The camera box on a firefighting robot's bumper holds a video transmitter, and its top must close against hose spray while carrying two antennas; 30 a year. The box is 144 mm wide and 107 mm deep with 5 mm corners; measured forward from its rear edge and sideways from its middle, it has M4 threads at 7 and 100 mm, 65 mm to each side, and one more at 100 mm in the middle. Under the cover lies a foam gasket squeezed to 2 mm, where a steel stop ring round each screw, 6 mm across and 2 mm high, meets the cover, and the antennas stand 20 mm forward and 48 mm to each side, on M12 x 1.5 feet with 10 mm of thread.

The antennas set the thickness. With 12 mm of metal their whole 10 mm of thread holds in the lid itself, so no nuts are needed inside the box, and the feet end 2 mm short of the lid's underside. The transmitter doesn't bear on this: it lies 46 mm under the lid. That thickness also keeps the lid flat on soft foam between only five screws.

It is milled from 6061 plate to the box's own outline, 144 x 107 mm. The M4 cap screws sit in 8 mm counterbores, 4 mm deep, so their heads are flush and don't catch on debris. Under the heads 8 mm of lid is left; an M4 x 16 screw passes that and the 2 mm gasket, and has 6 mm in the box. A 2 mm chamfer takes the sharp edge off the top, where hands grip it.

The model, in OpenSCAD:

```openscad
// Camera lid. X across from its middle, Y rearward from a line 12 mm ahead of its rear edge, Z up from its underside.

$fn = 96;

SIDES = [1, -1];
CLEAR_4 = 4.5;
CAMERA_X = 72;
CAMERA_FRONT = -95;
CAMERA_REAR = 12;
CAMERA_LID = 12;
CAMERA_LID_SCREWS = [for (s = SIDES, y = [-88, 5]) [s * 65, y], [0, -88]];
CAMERA_ANTENNAS = [[-48, -8], [48, -8]];
eps = 0.01;

// A block with its upright corners rounded by r and its top edge chamfered.
module block(x0, x1, y0, y1, z0, z1, r, chamfer) {
    hull()
        for (x = [x0 + r, x1 - r], y = [y0 + r, y1 - r])
            translate([x, y, z0]) {
                cylinder(r = r, h = z1 - z0 - chamfer);
                translate([0, 0, z1 - z0 - chamfer])
                    cylinder(r1 = r, r2 = r - chamfer, h = chamfer);
            }
}

// Holes of the given depth, down from z.
module drill(points, z, d, depth) {
    for (p = points)
        translate([p[0], p[1], z - depth])
            cylinder(d = d, h = depth + eps);
}

difference() {
    block(-CAMERA_X, CAMERA_X, CAMERA_FRONT, CAMERA_REAR, 0, CAMERA_LID, 5, 2);
    drill(CAMERA_LID_SCREWS, CAMERA_LID, CLEAR_4, CAMERA_LID + eps);
    drill(CAMERA_LID_SCREWS, CAMERA_LID, 8, 4);
    drill(CAMERA_ANTENNAS, CAMERA_LID, 12, CAMERA_LID + eps);
}
```
